- Two of these, one inside each side wall of a steel housing, hold the removable base plate: 800 a year.
- Datum: the wall's inner face, the base's top face, and the middle of the base's depth.
- M3 screws come up through the base 8.5 from the wall, at 58 before and behind the middle. They must find a thread here.
- Block screws with 7 mm heads are driven from below before the base goes on. Their axes lie 5.5 to 7.5 from the wall, 1 to 34 from the middle, and on one side also at 66.5. A straight way to them must stay open.
- The pump weighs 2.1 kg; each screw point carries about 5 N.
- The wall is 1.5 mm steel.

The load is tiny, so access decides the shape. An angle of 1.5 mm DC01, laser cut and bent once, has an upright leg 12 high for spot welds to the wall.

A continuous foot would cover the block screws. So the foot, 16 wide, remains only as two tabs, each 16 long, at the ends. Between them everything up to 4.5 above the base is cut away, which also takes the bend out of that stretch. The upright is 1.5 thick, and the nearest screw head starts 2 mm from the wall, so it passes. A length of 125 ends 0.5 short of the head at 66.5.

Each tab has a 4.2 hole for a pressed-in M3 nut, 8.5 from the wall and 116 from the other. Its centre is only 4.5 from the tab's end, 0.3 less than the 4.8 usually asked for such a nut, and a tab 0.3 longer would end only 0.2 short of the head at 66.5, too little for a spot-welded part. So the nuts are pressed in before the ledge is welded to the wall, with the tab's end held against a stop, or it would bulge. The piece is symmetrical about its middle, so one shape serves both walls, turned round.

The part in FreeCAD (millimetres):

```python
"""Ledge."""

import math

import FreeCAD as App
import Part
from FreeCAD import Vector

WIDTH = 200
SHEET, BEND_R = 1.5, 1.5
INSIDE = WIDTH - 2 * SHEET
FOOT_X, FOOT_PITCH = 90, 116
LEDGE_L, LEDGE_W, LEDGE_H = 125, 16, 12
TAB_L, LEDGE_GAP = 16, 4.5  # a tab at each base screw leaves a straight way to the blocks' screws
CLINCH_HOLE = 4.2  # a stop holds the tab's end while the nut is pressed in


def point(x, z):
    """A point of the profile, at the ledge's -y end."""
    return Vector(x, -LEDGE_L / 2, z)


# The inner and outer bends share one centre, at (outer, outer)
outer = BEND_R + SHEET
outer_mid = outer - outer * math.sqrt(0.5)
inner_mid = outer - BEND_R * math.sqrt(0.5)

profile = Part.Wire([
    Part.makeLine(point(outer, 0), point(LEDGE_W, 0)),
    Part.makeLine(point(LEDGE_W, 0), point(LEDGE_W, SHEET)),
    Part.makeLine(point(LEDGE_W, SHEET), point(outer, SHEET)),
    Part.Arc(point(outer, SHEET), point(inner_mid, inner_mid), point(SHEET, outer)).toShape(),
    Part.makeLine(point(SHEET, outer), point(SHEET, LEDGE_H)),
    Part.makeLine(point(SHEET, LEDGE_H), point(0, LEDGE_H)),
    Part.makeLine(point(0, LEDGE_H), point(0, outer)),
    Part.Arc(point(0, outer), point(outer_mid, outer_mid), point(outer, 0)).toShape(),
])
ledge = Part.Face(profile).extrude(Vector(0, LEDGE_L, 0))

for y in (-FOOT_PITCH / 2, FOOT_PITCH / 2):
    ledge = ledge.cut(Part.makeCylinder(CLINCH_HOLE / 2, LEDGE_H, Vector(INSIDE / 2 - FOOT_X, y, 0)))

gap_l = LEDGE_L - 2 * TAB_L
ledge = ledge.cut(Part.makeBox(2 * LEDGE_W, gap_l, LEDGE_GAP, Vector(-LEDGE_W, -gap_l / 2, 0)))

result = ledge
Part.show(result)
```
